Two of a toy quadcopter's four rotors turn anticlockwise seen from above, and this is their propeller; 200,000 a year. It must lift 0.46 N in hover and at least 0.7 N at full throttle, where the shaft gives 9.6 mNm at 6,720 rpm.

Measured down from the shaft's top end: the shaft is 1.96 mm across, with a flat 0.7 mm off its axis over the first 4 mm, a 1.25 mm cross hole at 2.1 mm for a 1.2 x 5 screw, and a spacer at 9.6 mm. A motor tower stands beside it, 10.5 mm off the axis and 12.4 mm wide, up to 6.1 mm below the shaft's end. The next rotor axes are 160 mm away. A spinner 6.4 mm across, with a stalk of 3.2 x 2.2 mm, covers the top. Fitters must be able to tell it from the clockwise propeller.

Polypropylene bends in a crash where a stiffer plastic would snap, and it moulds well in thin blades.

Two blades span 145 mm and leave 15 mm to a neighbour of the same size. The chord is widest, 16 mm, at a radius of 22 mm and falls to about 11 mm near the raked tip. The pitch falls from 26 to 13 degrees, because the tip moves faster. Thickness goes from 1.8 to 0.8 mm, with 0.6 mm edges that still fill. Over the tower the blades clear by about 2 mm.

The hub is 7 mm across, with a 5 mm stem down to the spacer. A key in the bore lies on the shaft's flat, takes the torque and lines up the cross hole; the screw holds the lift. A 3.11 mm hole in the top grips the spinner's stalk.

A small pip on each blade marks the hand. The lift is to be measured.

The part in CadQuery (millimetres):

```python
"""Propeller CCW. z runs up the shaft, and z = 0 is 0.6 mm below the shaft's top end.

HUB_Z and PROP_Z are the heights in the aircraft of the shaft's lower end and of this z = 0.
"""

import math
import cadquery as cq

DRAFT = 1
HUB_Z = -11.9
SHAFT_D = 2
SHAFT_L = 34.5
FLAT_AT = 0.7
FLAT_L = 4
RUNNING = 0.04
LEAD_IN = 0.3
PROP_Z, PROP_R = 22, 72
PROP_HUB, PROP_STEM, PROP_LOW, PROP_NECK, PROP_TOP = 7, 5, -9, -3.4, 3.3
CROSS_Z = -1.5
CROSS_SEAT = 2.2
CROSS_PILOT = 1
BLADE = [(2, 5, 26, 1.8), (6, 9.5, 26, 1.6), (13, 14, 25, 1.3), (22, 16, 22, 1.15), (36, 15, 19, 1.05), (52, 13.5, 15.5, 0.95), (PROP_R, 10.5, 13, 0.8)]
CAMBER, BLADE_EDGE = 0.045, 0.6
STALK_D, STALK_L, STALK_PRESS = 3.2, 2.2, 0.09  # the spinner's hold in the hub
PIP_D, PIP_H, PIP_AT = 1.6, 0.5, 10  # marks the anticlockwise propellers


def tan(degrees):
    return math.tan(math.radians(degrees))


def through(rows, column):
    """A smooth curve through one column of a table, over its first column, that never overshoots."""
    xs, ys = [r[0] for r in rows], [r[column] for r in rows]
    rates = [(b - a) / (q - p) for a, b, p, q in zip(ys, ys[1:], xs, xs[1:])]
    slopes = [0, *(2 * p * q / (p + q) if p * q > 0 else 0 for p, q in zip(rates, rates[1:])), 0]

    def at(x):
        k = min(max(sum(q <= x for q in xs) - 1, 0), len(xs) - 2)
        h = xs[k + 1] - xs[k]
        t = min(max((x - xs[k]) / h, 0), 1)
        return (1 + 2 * t) * (1 - t) ** 2 * ys[k] + t * (1 - t) ** 2 * h * slopes[k] + t * t * (3 - 2 * t) * ys[k + 1] + t * t * (t - 1) * h * slopes[k + 1]

    return at


def post(root, tip, d, draft=DRAFT):
    """A boss or a core pin along z: d across at its tip, and wider toward its root."""
    height, base, up = abs(tip - root), cq.Vector(0, 0, root), cq.Vector(0, 0, tip - root)
    if draft:
        return cq.Workplane(obj=cq.Solid.makeCone(d / 2 + height * tan(draft), d / 2, height, base, up))
    return cq.Workplane(obj=cq.Solid.makeCylinder(d / 2, height, base, up))


def rounded(corners):
    """A closed outline through corners (x, y, radius)."""
    sketch = cq.Sketch().polygon([c[:2] for c in (*corners, corners[0])])
    for x, y, r in corners:
        if r:
            sketch = sketch.reset().vertices(cq.selectors.NearestToPointSelector((x, y, 0))).fillet(r)
    return sketch.reset()


def blade_line(row, share, hand):
    """A point of a blade's mean line: share runs from -1 at the trailing edge to 1 at the leading edge."""
    r, chord, pitch, _ = row
    along = share * chord / 2
    return cq.Vector(r, hand * along * math.cos(math.radians(pitch)), along * math.sin(math.radians(pitch)) + CAMBER * chord * max(1 - share**2, 0))


def blade_rows():
    """The blade's table at even steps."""
    curves = [through([(-4, 2, 26, 2), *BLADE], column) for column in (1, 2, 3)]
    return [(r, *(curve(r) for curve in curves)) for r in range(BLADE[0][0], PROP_R + 4, 4)]


def cross_bore():
    """The propeller screw's pilot and the well for its head."""
    return (
        post(-PROP_HUB, PROP_HUB, CROSS_PILOT, 0)
        .union(post(PROP_HUB, CROSS_SEAT, 2.5))
        .rotate((0, 0, 0), (1, 0, 0), -90)
        .translate((0, 0, CROSS_Z))
    )


def shaft_bore():
    """The propeller's bore, with the key that lies on the shaft's flat."""
    key = cq.Workplane("XY").box(SHAFT_D, SHAFT_D, 2 * FLAT_L, centered=(True, False, False))
    return (
        post(PROP_LOW, PROP_TOP, SHAFT_D, 0)
        .union(post(PROP_LOW, PROP_LOW + LEAD_IN, SHAFT_D, 45))
        .cut(key.translate((0, FLAT_AT + RUNNING, HUB_Z + SHAFT_L - FLAT_L - PROP_Z)))
    )


def make_propeller(hand=1):
    """hand 1 turns anticlockwise from above."""
    shares, sections = (-1, -0.6, -0.1, 0.4, 0.75, 1), []
    for row in blade_rows():
        sides = [[blade_line(row, s, hand) + cq.Vector(0, 0, way * (BLADE_EDGE + (row[3] - BLADE_EDGE) * math.sqrt(1 - s * s) ** 1.5) / 2) for s in shares] for way in (1, -1)]
        edges = [cq.Edge.makeSpline(side, parameters=list(shares)) for side in sides] + [cq.Edge.makeLine(sides[0][k], sides[1][k]) for k in (0, -1)]
        sections.append(cq.Wire.assembleEdges(edges))

    # the raked tip
    outline = rounded([(0, -12 * hand, 0), (PROP_R - 16, -12 * hand, 0), (PROP_R + 0.6, -4.2 * hand, 1.5), (PROP_R - 2, 4.6 * hand, 3), (PROP_R - 22, 12 * hand, 0), (0, 12 * hand, 0)])
    tip = cq.Workplane("XY").placeSketch(outline).extrude(6, both=True)
    blade = cq.Workplane(obj=cq.Solid.makeLoft(sections)).intersect(tip)

    hub, stem = PROP_HUB / 2, PROP_STEM / 2
    profile = rounded([(0, PROP_LOW, 0), (stem - 0.1, PROP_LOW, 0.3), (stem, PROP_NECK, 0), (hub - 0.1, PROP_NECK, 0.5), (hub, 0, 0), (hub - 0.15, PROP_TOP, 0.3), (0, PROP_TOP, 0)])
    return (
        cq.Workplane("XZ")
        .placeSketch(profile)
        .revolve(360, (0, 0, 0), (0, 1, 0))
        .union(blade)
        .union(blade.rotate((0, 0, 0), (0, 0, 1), 180))
        .cut(shaft_bore())
        .cut(cross_bore())
        .cut(post(PROP_TOP, PROP_TOP - STALK_L - 0.2, STALK_D - STALK_PRESS, 0))
        .cut(post(PROP_TOP, PROP_TOP - LEAD_IN, STALK_D - STALK_PRESS, 30))
    )


pip = post(0.6, 1.4 + PIP_H, PIP_D, 10)
propeller = (
    make_propeller(1)
    .union(pip.translate((PIP_AT, 0, 0)))
    .union(pip.translate((-PIP_AT, 0, 0)))
)

result = propeller
```
